A pallet camera has to look out between the fork heels of a driverless truck. Please give it a seat inside the fork carriage. Origin: the fork frame's tilt pin, on the centre line; x forward, z up.

The camera weighs 0.55 kg. Its base, 96 x 110 mm (x by y), sits at z -180, centred at x -15, with M6 screws at x -54 and 24. The carriage's cheeks have inner faces at y ±200, with solid metal between two windows from z -195 to -106.

The tilting frame swings close by. Beyond y ±175 stay behind x 0; elsewhere stay behind x 60.

Two 5 mm sensor leads pass upright behind the camera at y ±180. Each needs a P-clip with an M6 screw at y ±165. Expect shaking from floor joints. 150 a year.

The camera weighs little, so stiffness and threads decide, not strength. A flat T of 10 mm S355, cut by laser, is welded between the cheeks in the solid band between their windows. Under it only 5 mm of cheek remain above the lower window, so the lower welds get a 3 mm throat, with legs of 4.2 mm.

The crossbar is 400 mm long and 50 mm deep, from x -70 to -20. That keeps its ends 20 mm behind the limit for the swinging frame. Only the middle, 130 mm wide, runs on to x 37, under the whole camera base and still 23 mm short of the frame's limit there.

The camera's two M6 holes are tapped through. The clips' M6 holes go into the rear edge, which faces the leads and saves two small brackets. They need the thickness: in a 10 mm edge a 6 mm hole leaves 2 mm on either side, enough for a clip on a light lead.

CAD program (FreeCAD, mm):

```python
"""Camera shelf. x runs from the truck's rear face, so the tilt pin is at x 1705; z = 0 is the shelf's underside, 190 mm below the pin."""

import math

import FreeCAD as App
import Part
from FreeCAD import Vector

SIDES = (-1, 1)  # right, left
X, Z = Vector(1, 0, 0), Vector(0, 0, 1)
LIGHT = 10
HEAVY = 20
RAIL_WIDE = 50  # the masts' rolled channel
RAIL_GAP = 5
MAST_Y = 330
INNER_Y = MAST_Y - RAIL_WIDE - RAIL_GAP
CHEEK_Y = INNER_Y - RAIL_WIDE - RAIL_GAP - HEAVY  # inner face
CAMERA_SHELF_X = 1635

EAR = 9
CASES = {"Camera": (60, 110, 55)}
UNITS = {"Camera": (1690, 0)}
CLIPS = {f"fork {k}": (6, s, s * 180) for k, s in enumerate(SIDES, 1)}


def ears(name):
    """The screw holes in a unit's flange: four on a large case, two on a small one."""
    long, wide, _ = CASES[name]
    return [(s * (long / 2 + EAR), v) for s in SIDES for v in ((15 - wide / 2, wide / 2 - 15) if min(long, wide) >= 80 else (0,))]


def outline(*corners):
    """A polygon; a third number rounds that corner."""
    points = [Vector(c[0], c[1], 0) for c in corners]
    ends, arcs = [], []
    for i, corner in enumerate(corners):
        at = points[i]
        if len(corner) < 3:
            ends.append((at, at))
            arcs.append(None)
            continue
        radius = corner[2]
        back = (points[i - 1] - at).normalize()
        ahead = (points[(i + 1) % len(points)] - at).normalize()
        half = back.getAngle(ahead) / 2
        reach = radius / math.tan(half)
        middle = at + (back + ahead).normalize() * (radius / math.sin(half) - radius)
        start, end = at + back * reach, at + ahead * reach
        ends.append((start, end))
        arcs.append(Part.Arc(start, middle, end).toShape())
    edges = []
    for i, arc in enumerate(arcs):
        if arc:
            edges.append(arc)
        edges.append(Part.LineSegment(ends[i][1], ends[(i + 1) % len(ends)][0]).toShape())
    return Part.Face(Part.Wire(edges))


def both_sides(*corners):
    """The corners of a plan's left half, and their mirror images."""
    return [*corners, *[(c[0], -c[1], *c[2:]) for c in reversed(corners)]]


def fixing_holes():
    """M6 holes for the units that this piece carries."""
    return [Part.makeCylinder(3, LIGHT + 2, Vector(x + u, y + v, -1), Z)
            for name, (x, y) in UNITS.items() for u, v in ears(name)]


def blind_fixing_holes():
    tools = []
    for bore, s, y in CLIPS.values():
        at = Vector(CAMERA_SHELF_X, y - s * (bore / 2 + 12), LIGHT / 2)
        tools.append(Part.makeCylinder(6 / 2, 11, at, X))
        tools.append(Part.makeCylinder(5 / 2, 15, at, X))
    return tools


plate = outline(*both_sides((CAMERA_SHELF_X, CHEEK_Y), (1685, CHEEK_Y), (1685, 65, 10), (1742, 65, 10))).extrude(Z * LIGHT)
for tool in fixing_holes() + blind_fixing_holes():
    plate = plate.cut(tool)

result = plate.removeSplitter()
Part.show(result)
```
